This cover closes the right-hand side of either thigh of a small walking robot, 40,000 a year. Distances run from the hip axis (below, behind) and from the thigh's middle plane. The knee axis is at (45, 25). A metal plate with its outer face at 15.7 mm lies underneath. At each axis a 20 mm horn or an 8 mm stub stands through, with a plug 8 × 4 mm centred 13.5 mm below the hip axis or in front of the knee axis. Brackets swing past both at 18.5 mm, and the cheeks of the brackets' covers at 19.2 mm. The plate has 4 mm screw heads at (14, ±8), (37, 11) and (53, 11). M2 threads are free at (27, ±8) in the hip servo and at (53, −2) in the knee servo. The opposite half copies this outline and brings a lip 1.2 mm high, 1.05 mm inside it. No joint torque passes through, but pupils grip it hard.

The room is thin: 2.8 mm between plate and brackets. A moulded ABS shell with a 2 mm wall puts its face at 17.8 mm, 0.7 mm under the brackets. Round the hip, down to 21.5 mm, the face is sunk another 0.5 mm.

Keyholes, 22 mm round with a slot 8.8 mm wide, pass horn, stub and plug. Holes of 4.6 mm clear the screw heads. Everything opens along the pull, so a plain two-plate mould does it.

Screws with a 3 mm shoulder, 1.4 mm high, seat on the plate through a 1.2 mm floor, so they clamp metal and the plastic can't creep. Three small ribs on each floor crush under the head and stop rattle. The hip pair has 3.2 mm bores and locates the shell. The third bore is 3.7 mm, because it belongs to a second servo whose position varies. A rebate 1.4 mm deep takes the other half's lip.

CAD program (build123d, mm):

```python
"""Thigh right shell: x runs down from the hip axis, z outward from the thigh's middle plane.
It is built with y to the rear and mirrored at the end, so in the result y runs forward and the knee axis lies at (45, -25)."""

import math
from collections import defaultdict
from functools import cache
from build123d import *

KNEE = (45, 25)  # below and behind the hip pitch axis, in the thigh
SERVO_FACE = 14.5
MID_HOLES, TAIL_HOLES = [(14, -8), (14, 8)], [(27, -8), (27, 8)]
SOCKET_X, SOCKET = 13.5, (4, 8, 5)  # three-pin bus sockets, one beside the idler and one in the tail
LATCH = (1.3, 3)
THIN_SHEET = 1.2
PLATE_FACE = SERVO_FACE + THIN_SHEET
KEYHOLE_W, KEYHOLE_END = SOCKET[1] + 0.8, SOCKET_X + SOCKET[0] / 2 + LATCH[0] + 0.6  # the room that a plate or shell leaves round a plug
WALL, DRAFT, PIN_DRAFT = 2, 1, 0.6
LIMB_FACE = 17.8
CHEEK = 25
LAP, LAP_PLAY = 1.2, 0.1  # the step in a seam
STEP_D = 3
STEP_HEAD = 4.5
STEP_FLOOR, CRUSH_RIB = 1.2, 0.24  # the floor stays under the shoulder at any tolerance; three ribs on it crush, so that it doesn't rattle
STEP_PLAY, STEP_FLOAT = 0.2, 0.7  # round the pair that locates a cover on one servo, and round a screw in a second servo
HORN_WINDOW = 22
HEAD_ROOM = 4.6
THIGH = [(0, -1, 17.5), (22, 41.5, 60), (57, -9.5, 4), (57, 10, 4), (62, 18.5, -2.5), (*KNEE, 15.5), (21.5, 22.5, -7)]
THIGH_STEP = (21.5, 0.5)  # its sides are sunk from here up, under the hip's cheeks


def tan(degrees):
    return math.tan(math.radians(degrees))


def belt(circles, inset=0.0):
    """The face inside a belt that runs round the circles."""
    rings = [(Vector(x, y), r - inset) for x, y, r in circles]
    pairs = list(zip(rings, rings[1:] + rings[:1]))
    normals = [math.atan2((b - a).Y, (b - a).X) - math.acos((p - q) / (b - a).length) for (a, p), (b, q) in pairs]
    edges = []
    for k, ((a, p), (b, q)) in enumerate(pairs):
        came, leaves = normals[k - 1], normals[k]
        turn = (leaves - came) % math.tau - (math.tau if p < 0 else 0)
        way = [Vector(math.cos(t), math.sin(t)) for t in (came, came + turn / 2, leaves)]
        edges += [Edge.make_three_point_arc(*(a + w * p for w in way)), Edge.make_line(a + way[2] * p, b + way[2] * q)]
    return Face(Wire(edges))


def oblong(width, height, radius, x=0.0, y=0.0):
    """The four corner circles of a rounded rectangle."""
    return [(x + i * (width / 2 - radius), y + j * (height / 2 - radius), radius) for i, j in ((-1, -1), (1, -1), (1, 1), (-1, 1))]


def block(x0, x1, y0, y1, z0, z1):
    return Solid.make_box(x1 - x0, y1 - y0, z1 - z0, Plane((x0, y0, z0)))


def prism(face, z0, z1, taper=0.0):
    """The face drawn out from z0 to z1; it narrows on its way by the taper."""
    with BuildPart() as body:
        extrude(face.moved(Location((0, 0, z0))), amount=abs(z1 - z0), dir=(0, 0, math.copysign(1, z1 - z0)), taper=taper)
    return body.part.solid()


def pin(x, y, d, z0, z1, draft=PIN_DRAFT):
    """A post or a bore of diameter d at z0, which widens toward z1."""
    plane, length = Plane((x, y, z0), z_dir=(0, 0, z1 - z0)), abs(z1 - z0)
    return Solid.make_cone(d / 2, d / 2 + length * tan(draft), length, plane) if draft else Solid.make_cylinder(d / 2, length, plane)


def pins(spots, d, z0, z1, draft=PIN_DRAFT):
    return [pin(x, y, d, z0, z1, draft) for x, y in spots]


def creases(solid):
    """The sharp edges of a body, but for those round its base."""
    floor, sides = solid.bounding_box().min.Z + 0.01, defaultdict(list)
    for face in solid.faces():
        for edge in face.edges():
            sides[edge].append(face.normal_at(edge @ 0.5))
    return [e for e, n in sides.items() if len(n) == 2 and (e @ 0.5).Z > floor and n[0].get_angle(n[1]) > 30]


def pod(circles, height, edge, inset=0.0, roof=None):
    """A drafted body with rounded edges, under a flat top or a roof. With an inset: the room inside, which runs past the parting."""
    base = -1 if inset else 0
    with BuildPart() as body:
        add(prism(belt(circles, inset + base * tan(DRAFT)), base, height - inset + (5 if roof else 0), DRAFT))
        if roof:
            add(roof, mode=Mode.INTERSECT)
        fillet(creases(body.part), max(edge - inset, 0.6))
    return body.part.solid()


def bosses(spots, d, z0, within, top=70):
    """Posts from z0 up into the wall of a shell."""
    return [(pin(x, y, d, z0, top) - (pin(x, y, 2 * d, 0, top + 1, 0) - within)).solids().sort_by(Axis.Z)[0] for x, y in spots]


def step_seats(spots, z0, play=STEP_PLAY):
    """The holes and crush ribs for step screws, in the piece in hand."""
    add(pins(spots, STEP_HEAD + play + 0.1, z0 + STEP_FLOOR, 70), mode=Mode.SUBTRACT)
    rib = prism(belt(oblong(1.4, 0.5, 0.2, (STEP_D + play) / 2 + 0.4)), z0 + STEP_FLOOR - 0.1, z0 + STEP_FLOOR + CRUSH_RIB, 10)
    add([Pos(x, y) * Rot(0, 0, turn) * rib for x, y in spots for turn in (0, 120, 240)])
    add(pins(spots, STEP_D + play, z0 - 1, 70, 0), mode=Mode.SUBTRACT)


def step_tubes(spots, z0, within, d=STEP_HEAD + 2.4, play=STEP_PLAY):
    """The same at the foot of tubes."""
    add(bosses(spots, d + play - STEP_PLAY, z0, within))
    step_seats(spots, z0, play)


WHOLE_SEAM = [oblong(1000, 1000, 1)]


def inner_half(body, zones, play):
    """The plan of a shell at its seam, inside the middle of its wall and within the zones."""
    return [face for zone in zones for face in (body((WALL - LAP_PLAY) / 2 + play) & belt(zone, play)).faces()]


def rebate(body, zones=WHOLE_SEAM):
    """Sinks the inner half of the rim of the piece in hand."""
    extrude(inner_half(body, zones, 0), amount=LAP + 0.2, dir=(0, 0, 1), mode=Mode.SUBTRACT)


def horn_window(x=0.0, y=0.0, turn=0.0):
    """The keyhole in a limb shell for a servo's horn, or for its idler and bus plug."""
    with BuildPart() as window:
        with BuildSketch(Plane.XY.offset(SERVO_FACE - 1)):
            with Locations(Location((x, y), turn)):
                Circle(HORN_WINDOW / 2)
                with Locations((KEYHOLE_END / 2, 0)):
                    RectangleRounded(KEYHOLE_END, KEYHOLE_W, 1.5)
        extrude(amount=5)
    return window.part.solid()


KNEE_MID_HOLES, KNEE_TAIL_HOLES = [[(KNEE[0] + y, KNEE[1] - x) for x, y in holes] for holes in (MID_HOLES, TAIL_HOLES)]
FRAME_SCREWS = MID_HOLES + KNEE_MID_HOLES


@cache
def thigh_body(inset=0.0):
    return pod(THIGH, LIMB_FACE, 2.5, inset)


def thigh_shell(step):
    """The cheeks of hip and knee hide the holes that clear the frame's screws."""
    with BuildPart() as shell:
        add(thigh_body())
        add(thigh_body(WALL), mode=Mode.SUBTRACT)
        add(block(-CHEEK, THIGH_STEP[0], -CHEEK, CHEEK, LIMB_FACE - THIGH_STEP[1], CHEEK), mode=Mode.SUBTRACT)
        add([horn_window(), horn_window(*KNEE, -90)], mode=Mode.SUBTRACT)
        add(pins(FRAME_SCREWS, HEAD_ROOM, SERVO_FACE, CHEEK), mode=Mode.SUBTRACT)
        step(thigh_body)
        step_tubes(TAIL_HOLES, PLATE_FACE, thigh_body(WALL / 2))
        step_tubes(KNEE_TAIL_HOLES[1:], PLATE_FACE, thigh_body(WALL / 2), play=STEP_FLOAT)
    return shell.part


shape = thigh_shell(rebate)
plane = Plane.XZ

with BuildPart() as other:
    add(mirror(shape, about=plane, mode=Mode.PRIVATE))

result = other.part
```
